Inside a small spring motor for a bath toy, this piece closes the spring's chamber and carries the lower ends of two gear shafts. Origin on the winding axis, z up from the piece's underside, millimetres.

Requirements:
- Below: spring drum, 20 across, chamber 17.2.
- Two locating pins, 2.0 across, at (−5.7, 9.87) and (5.7, −9.87).
- Winding arbor, 6.6 across, passes through at the origin.
- Moulded gear journal, 1.735 across, at (−6.36, −7.71).
- Steel output shaft, 2.0 across, at (−11, 0), full diameter from z 0.45. It may see 74 N sideways for a moment.
- Above: gears from z 1.35, but the output pinion only from z 1.95. The main gear's tips pass 2.65 from the output axis.
- The gear cover's wall, 1.2 thick, stands on it round a room of radii 8.8, 7.5 and 3.3 about the three axes.
- Runs wet, with a little grease; 300,000 a year.

A flat plate with accurate hole centres is wanted, so it is moulded in ABS with outline and straight bores all in the upper mould half. Only the pin holes' lead-ins face down; short cones on the lower half form them.

The plate is 1.2 mm thick, which leaves 0.15 mm under the gears. Its outline follows the cover's outer wall, with a 4.2 mm ear round each locating pin. The pin holes have only 0.05 mm of play, because they set the gear centres.

The output shaft needs more bearing than the plate gives. With the chamfers taken off, a 1.2 mm hole would touch it over 0.4 mm: 74 / (2 x 0.4) = 92 MPa, far too much for ABS. A round step, 4.2 across and 0.6 high, raises the contact to 1.0 mm and 37 MPa. It still clears the pinion by 0.15 and the main gear's tips by 0.55.

The shaft's hole is 2.08 and the journal's 1.88, both with a lead-in on top for assembly. The arbor passes a 7.0 mm hole.

CAD program (CadQuery, mm):

```python
"""Partition, drawn in the toy's frame: the brief's origin lies at (9, 0, -7.4) here, the same way up."""

from math import acos, atan2, copysign, cos, degrees, hypot, radians, sin, tan
import cadquery as cq

MODULE = 0.5
MAIN_TEETH, FIRST_TEETH, WHEEL_TEETH, SECOND_TEETH = 32, 8, 27, 9
ARBOR_AT, CRANK_AT = (9, 0), (-2, 0)
PLAY = 0.2
BEARING_PLAY = 0.08
LEAD_IN, LEAD_IN_ANGLE = 0.35, 30  # at the mouth of a bore
CASE_Z = -13
FLOOR_T = 1.2
PLATE_T = 1.2
CHAMBER_H = 4.4
GEAR_ROOM_RADII = (8.8, 7.5, 3.3)
EAR_FROM_ARBOR = 11.4
EAR_TURNS = (120, -60)
EAR_D = 4.2
CASE_PIN_D = 2
CASE_PIN_PLAY = 0.05
FOOTSTEP_D = 4.2
FOOTSTEP_H = 0.6
ARBOR_R = 3.3
OUTPUT_D = 2
JOURNAL_D = 1.8


def polar(r, angle, about=(0, 0)):
    return about[0] + r * cos(radians(angle)), about[1] + r * sin(radians(angle))


def bearing(a, b):
    return degrees(atan2(b[1] - a[1], b[0] - a[0]))


def apart(a, b):
    return hypot(b[0] - a[0], b[1] - a[1])


CHAMBER_Z = CASE_Z + FLOOR_T
DECK_Z = CHAMBER_Z + CHAMBER_H
FIRST_STAGE, SECOND_STAGE = MODULE * (MAIN_TEETH + FIRST_TEETH) / 2, MODULE * (WHEEL_TEETH + SECOND_TEETH) / 2
SPAN = apart(ARBOR_AT, CRANK_AT)
COMPOUND_AT = polar(FIRST_STAGE, 180 + degrees(acos((FIRST_STAGE ** 2 + SPAN ** 2 - SECOND_STAGE ** 2) / (2 * FIRST_STAGE * SPAN))), ARBOR_AT)
AXES = (ARBOR_AT, COMPOUND_AT, CRANK_AT)
EARS = tuple(polar(EAR_FROM_ARBOR, turn, ARBOR_AT) for turn in EAR_TURNS)
LEAD_IN_W = LEAD_IN * tan(radians(LEAD_IN_ANGLE))


def bore(d, z0, z1, at=(0, 0)):
    """A hole from z0 to z1, with a lead-in at z0."""
    length = z1 - z0
    return (
        cq.Workplane("XZ")
        .polyline([(0, 0), (d / 2 + LEAD_IN_W, 0), (d / 2, copysign(LEAD_IN, length)), (d / 2, length), (0, length)])
        .close()
        .revolve(360, (0, 0), (0, 1))
        .translate((*at, z0))
    )


def belt(*circles):
    """The outline drawn taut round circles (centre, radius), listed anticlockwise."""
    pairs = list(zip(circles, (*circles[1:], circles[0])))
    normals = [bearing(a, b) - degrees(acos((ra - rb) / apart(a, b))) for (a, ra), (b, rb) in pairs]
    first_at, first_r = circles[0]
    outline = cq.Workplane("XY", origin=(0, 0, DECK_Z)).moveTo(*polar(first_r, normals[-1], first_at))
    for ((a, ra), (b, rb)), leave, arrive in zip(pairs, normals, (normals[-1], *normals)):
        middle = arrive + (leave - arrive) % 360 / 2
        outline = outline.threePointArc(polar(ra, middle, a), polar(ra, leave, a)).lineTo(*polar(rb, leave, b))
    return outline.close()


def gear_room(grow=0):
    return belt(*[(at, r + grow) for at, r in zip(AXES, GEAR_ROOM_RADII)][::-1])


top = DECK_Z + PLATE_T
ears = cq.Workplane("XY", origin=(0, 0, DECK_Z)).pushPoints(EARS).circle(EAR_D / 2).extrude(PLATE_T)
# a longer bearing for the output shaft
footstep = cq.Workplane("XY", origin=(*CRANK_AT, top)).circle(FOOTSTEP_D / 2).extrude(FOOTSTEP_H)

part = gear_room(PLATE_T).extrude(PLATE_T).union(ears).union(footstep)
for at in EARS:
    part = part.cut(bore(CASE_PIN_D + CASE_PIN_PLAY, DECK_Z, top, at))
part = (
    part.cut(bore(2 * (ARBOR_R + PLAY), top, DECK_Z, ARBOR_AT))
    .cut(bore(JOURNAL_D + BEARING_PLAY, top, DECK_Z, COMPOUND_AT))
    .cut(bore(OUTPUT_D + BEARING_PLAY, top + FOOTSTEP_H, DECK_Z, CRANK_AT))
)

result = part
```
